Dies for twelve hole sizes stand on this hand-turned disc of a punch press, of which 200 are needed a year for dusty shops. Heights are from its underside, which passes 0.04 mm over a fixed anvil at the working station: twelve die holders, 52 mm square, sit at 34 mm on a 133 mm radius, each with two M8 screws, one 16 mm outward and 28 mm to one side of its centre and one diagonally opposite, and slugs fall through holes of 13 mm (four stations), 26 mm (five) and 35 mm (three); a tapered plunger locks each station at 17 mm through a hardened 15 mm bush in the rim, and its guide begins 172 mm from the axis. Below, a 40 mm stud that turns with the disc ends at 8 mm and is held by an M16 bolt, a sprocket of 54 mm bore runs at −8 mm, and a thrust washer lies at −14 mm; punching presses on one holder with 59 kN.

The 59 kN goes straight down through the disc into the anvil, so the iron is squeezed and hardly bent. Under a holder with the largest slug hole that is 59,000 / (52² − π/4 × 35²) = 34 MPa. GJL-300 bears this easily, and sand casting forms disc and hub together.

The disc is 34 mm thick and 328 mm across. It leaves 8 mm to the plunger's guide, and about 8 mm of iron outside the outer M8 threads.

The stud's bore ends 8 mm above the underside. The 26 mm of iron over it holds the M16 thread that draws the stud tight.

Slug holes and rim sockets are cut in one set-up from the stud's seat, so that each station locks in line with the ram. The slug holes match those in the holders, and so leave no wide ledge for a slug to rest on.

The hub below centres the sprocket, which is held by four M6 screws.

The model, in CadQuery:

```python
"""Lower turret."""

import math

import cadquery as cq

STATION_R = 133
STATIONS = 12
LOWER_PAD_Z = 718
LOWER_D, LOWER_Z0, LOWER_Z1, LOWER_SOCKET_Z = 328, 735, 769, 752
SOCKET_BUSH_D = 15
SOCKET_DEPTH = 9.5
HOLDER_SCREW = (8, 18)
SPROCKET_SCREW = (6, 16)
STUD_BOLT = (16, 36)
STUD_D = 40
THRUST_T = 3
SPROCKET_SEAT_D, SPROCKET_PILOT, PILOT_PLAY, SPROCKET_CIRCLE = 84, 54, 0.15, 70
PUNCHES = [5, 7, 8, 10, 13, 14, 16, 19, 22, 25, 29, 32]
FIRST_STATION = 270
HOLDERS = {"small": (10, 25, 13), "medium": (22, 36, 26), "large": (32, 45, 35)}  # largest punch, die seat, slug hole
EAR = (16, 28)
LOWER_CHAIN_Z = 727
SPROCKET_T = 4.5
SIDES = (-1, 1)


def holder_for(punch):
    return next(name for name, sizes in HOLDERS.items() if punch <= sizes[0])


def station_angle(punch):
    return FIRST_STATION + PUNCHES.index(punch) * 360 / STATIONS


LOWER_HUB_Z, LOWER_SEAT_Z = LOWER_PAD_Z + THRUST_T, LOWER_Z0 + 8
LOWER_SPROCKET_Z = LOWER_CHAIN_Z + SPROCKET_T / 2

hub, seat, floor, top = [z - LOWER_Z0 for z in (LOWER_HUB_Z, LOWER_SPROCKET_Z, LOWER_SEAT_Z, LOWER_Z1)]


def lower_turret_section():
    """Its outside (r, z), from the hub's end to the top."""
    r, pilot = LOWER_D / 2, (SPROCKET_PILOT - PILOT_PLAY) / 2
    return [(pilot - 0.5, hub), (pilot, hub + 0.5), (pilot, seat), (SPROCKET_SEAT_D / 2, seat), (SPROCKET_SEAT_D / 2, 0), (r - 1, 0), (r, 1), (r, top - 1), (r - 1, top)]


bore = [
    (STUD_BOLT[0] / 2, top),
    (STUD_BOLT[0] / 2, floor),
    (STUD_D / 2, floor),
    (STUD_D / 2, hub + 0.5),
    (STUD_D / 2 + 0.5, hub),
]
turret = (
    cq.Workplane("XZ")
    .polyline(lower_turret_section() + bore)
    .close()
    .revolve(360, (0, 0, 0), (0, 1, 0))
)

# bush sockets in the rim
socket = (
    cq.Workplane("YZ", origin=(LOWER_D / 2 - SOCKET_DEPTH, 0, LOWER_SOCKET_Z - LOWER_Z0))
    .circle(SOCKET_BUSH_D / 2)
    .extrude(SOCKET_DEPTH + 1)
)
for k in range(STATIONS):
    turret = turret.cut(socket.rotate((0, 0, 0), (0, 0, 1), k * 360 / STATIONS))

# slug holes
for d in PUNCHES:
    angle = math.radians(station_angle(d))
    turret = turret.cut(
        cq.Workplane("XY")
        .center(STATION_R * math.cos(angle), STATION_R * math.sin(angle))
        .circle(HOLDERS[holder_for(d)][2] / 2)
        .extrude(top)
    )

# holder screws, two at each station
for side in SIDES:
    x, y = STATION_R + side * EAR[0], side * EAR[1]
    turret = turret.cut(
        cq.Workplane("XY", origin=(0, 0, top))
        .polarArray(math.hypot(x, y), math.degrees(math.atan2(y, x)), 360, STATIONS)
        .circle(HOLDER_SCREW[0] / 2)
        .extrude(-HOLDER_SCREW[1])
    )

# sprocket screws
turret = turret.cut(
    cq.Workplane("XY", origin=(0, 0, seat))
    .polarArray(SPROCKET_CIRCLE / 2, 45, 360, 4)
    .circle(SPROCKET_SCREW[0] / 2)
    .extrude(SPROCKET_SCREW[1])
)

result = turret
```
